A cable chain hangs beside a robot's vertical aluminium arm, and this piece holds the end bracket that travels with the arm; one is used per robot, 40 a year. Taking the bracket's pin as datum, its M5 screws lie 34 and 52 mm higher, 64.5 and 167.5 mm out from the arm's side, and its mounting face is 19 mm from the chain's mid-plane. The arm's wall is 4 mm thick, and a window for the hoses opens in it from 80 mm above the pin, close to that mid-plane. Chain and hoses pull down with about 100 N, 116 mm out from the arm.

The load hangs well out from the arm, so the plate stands on edge, where it is stiff. One laser-cut blank with a single bend gives both the plate and its foot, in 5 mm S355 with an 8 mm inside radius.

The plate reaches 172 mm out and is 104 mm high. The foot is only 54 mm high, so it ends 6 mm below the hose window. At that height 100 N x 116 mm gives 11,600 / (5 x 54² / 6) = 5 MPa in the plate beside the bend. Between the bend and the screws the same moment twists the foot, with 3 x 11,600 / (54 x 5²) = 26 MPa in shear, which is still little for S355.

Four M4 screws hold the foot to the arm. Their rows are 28 mm apart, so the moment puts about 200 N on each of two, which suits threads in a 4 mm wall.

The chain's M5 screws are tapped straight into the plate, with one diameter of thread and no nuts. The outer holes keep only 2 mm of metal to the edge, which I accept for this light load.

The part in CadQuery (millimetres):

```python
"""Chain arm.

The origin lies on the arm's side, 20 above the bracket's pin, in the plate's face away from the chain. X points to the arm, Y up, and Z to the chain's mid-plane.
"""

import math
import cadquery as cq

RISER_H = 1000
ARM_W = 150
M4_CLEARANCE = 4.5
M5_TAPPED = 5


def pair(distance, middle=0):
    return middle - distance / 2, middle + distance / 2


LINK_WALL = 9
END_HOLES = (34, 52)
ARM_CHAIN_X, ARM_CHAIN_Z, ARM_CHAIN_WIDTH = 191, RISER_H + 1921, 112
CHAIN_ARM_T, CHAIN_ARM_R, CHAIN_ARM_Z, CHAIN_ARM_LEG, CHAIN_ARM_FOOT = 5, 8, (RISER_H + 1941, RISER_H + 2045), 50, 54
CHAIN_ARM_L = ARM_CHAIN_X + ARM_CHAIN_WIDTH / 2 - ARM_W / 2

CHAIN_ARM_SCREWS = [(y, z) for y in (13, 41) for z in (23, 39)]
ARM_CHAIN_SCREWS = [
    (x, ARM_CHAIN_Z + end - CHAIN_ARM_Z[0])
    for x in pair(ARM_CHAIN_WIDTH - LINK_WALL, ARM_W / 2 - ARM_CHAIN_X)
    for end in END_HOLES
]

bend, high = CHAIN_ARM_T + CHAIN_ARM_R, CHAIN_ARM_Z[1] - CHAIN_ARM_Z[0]
diagonal = math.sqrt(0.5)

plate = cq.Workplane("XY").box(CHAIN_ARM_L - bend, high, CHAIN_ARM_T, centered=False).translate((-CHAIN_ARM_L, 0, 0))

# A flange that runs out from the sheet and turns up; its leg is its outside height.
flange = (
    cq.Workplane("XZ")
    .moveTo(-bend, 0)
    .threePointArc((-bend + bend * diagonal, bend - bend * diagonal), (0, bend))
    .lineTo(0, CHAIN_ARM_LEG)
    .lineTo(-CHAIN_ARM_T, CHAIN_ARM_LEG)
    .lineTo(-CHAIN_ARM_T, bend)
    .threePointArc((-bend + CHAIN_ARM_R * diagonal, bend - CHAIN_ARM_R * diagonal), (-bend, CHAIN_ARM_T))
    .close()
    .extrude(-CHAIN_ARM_FOOT)
)

clearance = (
    cq.Workplane("YZ", origin=(-CHAIN_ARM_T, 0, 0))
    .pushPoints(CHAIN_ARM_SCREWS)
    .circle(M4_CLEARANCE / 2)
    .extrude(CHAIN_ARM_T)
)
tapped_through = cq.Workplane("XY").pushPoints(ARM_CHAIN_SCREWS).circle(M5_TAPPED / 2).extrude(CHAIN_ARM_T)

result = plate.union(flange).cut(clearance).cut(tapped_through)
```
